This bar does the pushing in a hand press. A pinion drives it down through a guide in the press's head.

- Guide: 116 mm long, for a 31.75 mm square bar with 0.1 mm of play front to back.
- Pinion: nine teeth, module 3, 20 degrees, shifted by 0.7. Its axis is 28.5 mm behind the bar's axis, halfway up the guide.
- Travel: 200 mm, starting with the lower end level with the guide's underside. The upstroke must end by itself there.
- A 19 mm thick stop collar is clamped on the bar above the head.
- One end presses flat work. The other takes punches with a 14.95 x 33 mm shank and a shoulder, kept from falling by a 12 x 4 mm magnet.
- Load: 17.8 kN along the bar.
- Greased, in a dusty shop.
- Quantity: 3,000 a year.

The guide suits 1 1/4 inch bright square bar, so the sides need no machining. Length follows from guide, collar and travel: 116 + 19 + 200 = 335 mm, made 339 mm.

The rack has 26 gaps of module 3, the first centred 57 mm from the flat end. Below it the bar is plain, and a pinion tooth meets that plain part to end the upstroke. The gaps are 6.75 mm deep with 0.9 mm root fillets. I estimate a tooth contact of 2,180 MPa at 17.8 kN, so I use C45 and induction-harden the teeth. The bar is straightened afterwards and blackened.

The punch socket is 15 mm in diameter and 34 mm deep. That is 1 mm deeper than the shank, so the punch's shoulder takes the load. A 12.3 mm pocket below holds the magnet. The rack stops about 5 mm short of this pocket, which keeps the wall round the socket whole.

The part in CadQuery (millimetres):

```python
"""Ram."""

from math import pi, radians, tan
import cadquery as cq

INCH = 25.4
CHAMFER = 1
RAM, RAM_L, RAM_EDGE, SOCKET_D = 1.25 * INCH, 339, 1, 15
SOCKET_L = 34
MAGNET_L = 4
MAGNET_HOLE_D = 12.3
MODULE, PRESSURE = 3, 20
RACK_START = 57
GAPS = 26
PITCH = pi * MODULE
TOOTH_DEPTH = 2.25 * MODULE
ROOT_FILLET = 0.3 * MODULE

mouth = PITCH / 2 + 2 * MODULE * tan(radians(PRESSURE))
root = mouth - 2 * TOOTH_DEPTH * tan(radians(PRESSURE))

gaps = (
    cq.Sketch()
    .push([(RAM / 2, RACK_START + k * PITCH) for k in range(GAPS)])
    .polygon([
        (0, -mouth / 2),
        (0, mouth / 2),
        (-TOOTH_DEPTH, root / 2),
        (-TOOTH_DEPTH, -root / 2),
        (0, -mouth / 2),
    ])
    .reset()
    .vertices("<X")
    .fillet(ROOT_FILLET)
)

ram = (
    cq.Workplane("XY")
    .box(RAM, RAM, RAM_L, centered=(True, True, False))
    .edges("|Z")
    .fillet(RAM_EDGE)
    .cut(cq.Workplane("XZ").placeSketch(gaps).extrude(RAM, both=True))
)
ram = (
    ram.faces(">Z")
    .workplane(origin=(0, 0, RAM_L))
    .cboreHole(MAGNET_HOLE_D, SOCKET_D, SOCKET_L, SOCKET_L + MAGNET_L)
)
ram = (
    ram.faces(">Z")
    .edges("%CIRCLE")
    .edges(cq.selectors.RadiusNthSelector(-1))
    .chamfer(CHAMFER / 2)
)

result = ram
```
